Each finger of an underwater gripper is a pair of these plates, and a gripper has two fingers: 24 plates a year. Put the datum at the finger's pivot, x toward the tip and y away from the opposite finger. A hub with a 12.03 mm seat is pressed in at the pivot, and a 6 mm stay is welded in at (46, −6). The gripper's centreline lies 23 mm from the pivot. A 6 mm pin moves along it and swings the finger from −2° to 30° open, pulling each plate with up to 740 N. A wall stands 17 mm behind the pivot. At 10° open, the fingers must centre a 19 mm handle bar 37 mm ahead of the pivots, with at least 19 mm free between the tips for the handle's stem. The gripper works in sea water.

A flat plate of 316, 4 mm thick, can be laser-cut with all its working edges, which suits a part with no bends. Only the seats of hub and stay are drilled and reamed afterwards.

The bar sets the notch: a 90° V with its corner at (32.5, −15.5). A 19 mm bar rests 13.4 mm below that corner, and with the finger 10° open it lies on the centreline. The V is 8.5 mm deep, enough for the bar to touch both flanks. Beyond it the edge is hollowed, and the tip ends 82 mm from the pivot, which leaves about 21 mm between the tips. The outer lips of the two Vs, though, stand only 14 mm apart, 5 mm too little for a 19 mm stem, so the bar can't seat at its stem. Such a handle must be taken beside the stem, with the gripper's middle at least 22 mm from the stem's. No other V cures this: a flank that keeps the bar from slipping out past the tips must touch it less than 9.5 mm from the centreline, within the stem's width. Plates that straddle the stem would need 19 + 4 × 4 = 35 mm between the jaw's side walls, which stand 25 mm apart. The choice is the lead engineer's: handles taken beside the stem, or a wider jaw with a new head, pins and hubs.

The drive slot is 6.3 mm wide and leans 15°, so it stands square to the pin's path near mid-swing. The pin bears with 740 / (6 × 4) = 31 MPa. Its pull gives 17 N m per plate; on the 25 mm of depth above the V that would be 41 MPa at most.

Shut on nothing, the finger goes on past −2°, for the piston that draws the pin stops only at −3°. With its corner at (−17, −30) the heel would meet the wall at −2.3° and be 0.3 mm into it at −3°, so it would take the pull in the piston's stead. The corner is therefore at (−16, −30), which leaves 0.5 mm.

CAD program (CadQuery, mm):

```python
"""Finger plate. The V seats a 19 mm ISO 13628-8 handle bar with the fingers 10 degrees open, where their tips clear a T-handle's stem, but the outer lips of the Vs don't."""

import math
import cadquery as cq

FINGER_T = 4
FINGER_SLOT = -105
FINGER_L = {"port": 102, "starboard": 82}
FINGER_STAY = {side: (length - 36, -6) for side, length in FINGER_L.items()}
NOTCH_AT, NOTCH_DEPTH, HOLLOW_Y = (32.5, -15.5), 8.5, -15


def outline(corners):
    """A closed sketch through corners (x, y, radius), each rounded to its radius."""
    points = [cq.Vector(x, y) for x, y, _ in corners]
    sketch = cq.Workplane("XY")
    for k, (p, (_, _, r)) in enumerate(zip(points, corners)):
        back = (points[k - 1] - p).normalized()
        on = (points[(k + 1) % len(points)] - p).normalized()
        half = math.acos(max(-1, min(1, back.dot(on)))) / 2
        leg = r / math.tan(half)
        start, end = p + back * leg, p + on * leg
        crown = p + (back + on).normalized() * (r / math.sin(half) - r)
        sketch = sketch.lineTo(start.x, start.y) if k else sketch.moveTo(start.x, start.y)
        sketch = sketch.threePointArc((crown.x, crown.y), (end.x, end.y))
    return sketch.close()


side = "starboard"

tip, (x, y) = FINGER_L[side], NOTCH_AT
lip = y - NOTCH_DEPTH
notch = [(x - NOTCH_DEPTH, lip, 1.5), (x, y, 3), (x + NOTCH_DEPTH, lip, 1.5), (x + 2 * NOTCH_DEPTH, HOLLOW_Y, 4)]
finger = outline(
    [(-11, 11, 10), (-16, -30, 8), (3, -35, 8), (9, lip, 6), *notch, (tip - 28, HOLLOW_Y, 8), (tip - 14, -24, 3), (tip - 5, -26, 2),
     (tip, -17, 6), (tip - 22, 3, 40), (tip - 57, 10, 80)]
).extrude(FINGER_T)  # the heel still clears the wall where the piston stops, at -3 degrees

slot = (
    cq.Workplane("XY")
    .box(8.2, 6.3, FINGER_T, centered=(True, True, False))
    .edges("|Z")
    .fillet(3.1)
    .translate((23.5, 0, 0))
    .rotate((0, 0, 0), (0, 0, 1), FINGER_SLOT)
)

result = (
    finger.cut(slot)
    .faces(">Z")
    .workplane(origin=(0, 0, FINGER_T))
    .hole(12)
    .pushPoints([FINGER_STAY[side]])
    .hole(6)
)
```
